- Carries and shelters the hydraulic hand valves of a walk-behind glass lifter, within the operator's reach.
- Support: the flat side of a steel column, 200 mm wide, that leans 14° rearward. It has four M8 threads, 110 mm across by 90 mm along the column. The valves must stand upright.
- Valve bank: 224 long, 70 deep, 125 mm high, 8.5 kg with levers. It hangs from two M8 threads in its top, 200 mm apart.
- Four levers point up, 37 mm apart, and rock 13° each way toward and away from the column. Their knobs are 26 mm across and come already fitted.
- Ten hoses, 14 to 17 mm thick, and two 6 mm cables from the bank's electric switches leave downward.
- A separate sheet cover closes front, outer side and rear, and comes off for service with M5 screws.
- Room: 350 mm out from the column.
- Load: the bank, and a hand pushing with 150 N.
- Rain and dust. 150 a year.

With the cover closing three sides, what remains is back, top and bottom: one strip of sheet, laser-cut and bent. I use 3 mm DC01, which bends cleanly and is stiff enough for 8.5 kg and a hand's push.

The channel is 296 mm wide, 324 mm high and 248 mm deep. Both open edges end in a 25 mm lip, which stiffens them and takes four clinch nuts for the cover's M5 screws. The lips are bent first, while the tool can still reach them.

In the back, the four 9 mm holes are turned by 14°, so the box stands upright on the leaning column.

The bank hangs from the top, 150 mm out, on two M8 screws. Four slots of 56 x 28 mm let the 26 mm knobs through at assembly and leave room for the throw. But they lie right over the valves and their switches, and left bare they would let in rain and dust. So I close them with a boot of chloroprene rubber, which bears weather and oil. Once the bank hangs, its four gaiters are drawn over the knobs and grip the levers under them; its foot, 170 x 80 mm, is glued to the painted top round the slots, at least 12 mm wide on every side, and lies 8 mm clear of the two screw heads. In the bottom, one opening of 250 x 90 mm with rounded corners passes all ten hoses and both cables, and takes a rubber edge. The finish is black paint.

CAD program (CadQuery, mm):

```python
"""Valve box."""

from math import cos, radians, sin
import cadquery as cq

SHEET = 2
PIVOT, LEAN = (1418, 1366), 14
BOX_SCREWS = [(across, along) for across in (-55, 55) for along in (-395, -485)]
BOX_X, BOX_W, BOX_Z, BOX_H, BOX_DEPTH, BOX_T, BOX_LIP = 1328, 300, 1004, 324, 248, 3, 25
BOX_COVER_SCREWS = [(x, z) for x in (-125, 125) for z in (-147, 147)]
LEVER_PITCH = 37
LEVER_OUT = 150
VALVE_SCREW = 100
BOX_HOSE_SLOT, CLINCH_HOLE = (0, 110, 250, 90, 20), 6.4


def polar(r, angle, centre=(0, 0)):
    return centre[0] + r * cos(radians(angle)), centre[1] + r * sin(radians(angle))


def box_carrier():
    """Back, top, bottom and two lips of a control box. The back's outer face is y = 0."""
    h, deep, width = BOX_H / 2, BOX_DEPTH, BOX_W - 2 * SHEET
    mast = [polar(along, 90 - LEAN, polar(across, -LEAN, (PIVOT[0] - BOX_X, PIVOT[1] - BOX_Z))) for across, along in BOX_SCREWS]
    inside = (
        cq.Workplane("XY")
        .box(width, deep - 2 * BOX_T, BOX_H - 2 * BOX_T)
        .edges("|X")
        .fillet(BOX_T)
        .translate((0, -deep / 2, 0))
    )
    opening = cq.Workplane("XY").box(width, BOX_T, BOX_H - 2 * BOX_LIP).translate((0, BOX_T / 2 - deep, 0))
    mast_holes = cq.Workplane("XZ").pushPoints(mast).circle(9 / 2).extrude(BOX_T)
    cover_holes = (
        cq.Workplane("XZ", origin=(0, -deep, 0))
        .pushPoints(BOX_COVER_SCREWS)
        .circle(CLINCH_HOLE / 2)
        .extrude(-BOX_T)
    )
    x, y, slot_w, slot_h, slot_r = BOX_HOSE_SLOT
    hose_slot = (
        cq.Workplane("XY", origin=(x, -y, -h))
        .rect(slot_w, slot_h)
        .extrude(BOX_T)
        .edges("|Z")
        .fillet(slot_r)
    )
    return (
        cq.Workplane("XY")
        .box(width, deep, BOX_H)
        .edges("|X")
        .fillet(2 * BOX_T)
        .translate((0, -deep / 2, 0))
        .cut(inside)
        .cut(opening)
        .cut(mast_holes)
        .cut(cover_holes)
        .cut(hose_slot)
    )


def make_valve_box():
    """A rubber boot with four gaiters is glued to the top, round the levers' slots."""
    top = cq.Workplane("XY", origin=(0, -LEVER_OUT, BOX_H / 2))
    lever_slots = top.rarray(LEVER_PITCH, 1, 4, 1).slot2D(56, 28, 90).extrude(-BOX_T)
    valve_holes = top.pushPoints([(-VALVE_SCREW, 0), (VALVE_SCREW, 0)]).circle(4.5).extrude(-BOX_T)
    return box_carrier().cut(lever_slots).cut(valve_holes)


result = make_valve_box()
```
